A thin rubber seal closes each end of a ball bearing and needs a stiff core bonded into it. The seal snaps into a 47.2 mm groove in the outer ring, through a 46.4 mm mouth, and the core rests against a shoulder with a 44 mm bore. The whole seal is 1.4 mm thick at its rim. Its lip runs on a 34 mm turning ring and needs the innermost 2 mm of the radius free to flex. Grease may push outward with up to 1 bar, about 80 N over the seal. 100,000 are needed a year.

A flat ring does the whole job, blanked from 0.6 mm DC01 strip in one stroke. Its 46.2 mm outside passes the mouth with 0.1 mm to spare all round. Once the seal is in, that narrow gap keeps the rubber rim from rolling back out under the grease's push. The same edge overlaps the 44 mm shoulder by 1.1 mm, which stops the seal from going in too far.

The 39 mm hole leaves 2.5 mm of radius to the turning ring, more than the lip needs. At 0.6 mm the steel leaves 0.8 mm of the rim's thickness to the rubber, and the rubber's designer is asked to draw it over a core of that thickness.

The grease's push sets the 0.6 mm. The 80 N act about 3 mm inside the rim that holds them, which dishes the ring with 80 × 3 / 2π = 38 N·mm. On a section 3.6 mm wide and 0.4 mm thick that would make 6 × 38 / (3.6 × 0.4²), about 400 MPa, and soft DC01 yields at 280 MPa at most. At 0.6 mm the stress is 176 MPa. Soft DC01 can yield below even that, so the strip is DC01 rolled to a yield of at least 250 MPa.

The surface is phosphated and coated with a bonding agent, so that the rubber bonds to it in the mould.

The model, in CadQuery:

```python
"""Seal washer."""

import cadquery as cq

# The strip is rolled to a yield of at least 250 MPa, to bear the grease's push
WASHER_OD, WASHER_ID, WASHER_T = 46.2, 39, 0.6  # it just passes the mouth, and backs the seal's rim in its groove

result = (
    cq.Workplane("XY")
    .circle(WASHER_OD / 2)
    .circle(WASHER_ID / 2)
    .extrude(WASHER_T)
)
```
